An axle passes crosswise through a 150 mm wide square steel tube, must not turn or shift in it, and carries a bronze guide block on each end. Each block has a 40 mm bore and lies against the tube; from the tube's face its bore is countersunk for the first 6 mm, and at 31 mm a recess begins that takes an 8 mm thick washer with an M8 screw. Each end bears up to 20 kN across the axle, in slow sliding service indoors, and eight axles are called for annually.

The washer must clamp the block, not the axle, so each end stops 1 mm short of it, 30 mm from the tube's face. That makes the axle 150 + 2 × 30 = 210 mm long.

The block bears between 6 and 30 mm, on average 18 mm out. At 20 kN that is 360 N m, and a 40 mm round has 6,283 mm³, so bending is 57 MPa. S355 is ample for this and welds well, which a hardening steel would not: the axle is welded to the tube on both sides, and the blocks' countersinks clear the seams.

The axle is turned to 39.95 mm against the tailstock, a slip fit in tube and blocks, with 1 mm chamfers to lead them on. Both ends are tapped M8, 19 mm deep, for the washers' screws. It has no shoulders, because the tube's faces locate the blocks.

The model, in build123d:

```python
"""Slide axle, along z; the origin is midway between the two faces of the tube that the blocks lie against, 75 from each."""

from build123d import *

GAP = 0.05  # taken off a shaft for a slip fit
AXLE_D = 40
RECESS = 14
BEAM_X = 274
SIDE_T = 8
CHANNEL = (100, 50, 10)  # height, depth and wall of the channel that a guide block slides in
SLIDE = (150, 150, 6)
SLIDE_X = -135
BLOCK_PLAY = 1
BLOCK_T = BEAM_X - SIDE_T - CHANNEL[2] + SLIDE_X - SLIDE[0] / 2 - BLOCK_PLAY
AXLE_REACH = SLIDE[0] / 2 + BLOCK_T - RECESS - 1  # short of the washer, which thus clamps the block
UP = (Align.CENTER, Align.CENTER, Align.MIN)


def outline(*points, mode=Mode.ADD):
    area = sum(a[0] * b[1] - b[0] * a[1] for a, b in zip(points, points[1:] + points[:1]))
    Polygon(*(points if area > 0 else points[::-1]), align=None, mode=mode)


def rod(d, length, start=(0, 0, 0), way=(0, 0, 1), mode=Mode.ADD):
    with Locations(Plane(start, z_dir=way).location):
        Cylinder(d / 2, length, align=UP, mode=mode)


def bore(d, length, start=(0, 0, 0), way=(0, 0, 1)):
    rod(d, length, start, way, Mode.SUBTRACT)


def turned(*points):
    """Revolves a half section given as (diameter, z)."""
    with BuildPart() as piece:
        with BuildSketch(Plane.XZ):
            outline(*[(d / 2, z) for d, z in points])
        revolve(axis=Axis.Z)
    return piece.part


d, end = AXLE_D - GAP, AXLE_REACH
with BuildPart() as piece:
    add(turned((0, -end), (d - 2, -end), (d, 1 - end), (d, end - 1), (d - 2, end), (0, end)))
    for s in (-1, 1):
        bore(8, 19, (0, 0, s * end), (0, 0, -s))

result = piece.part
```
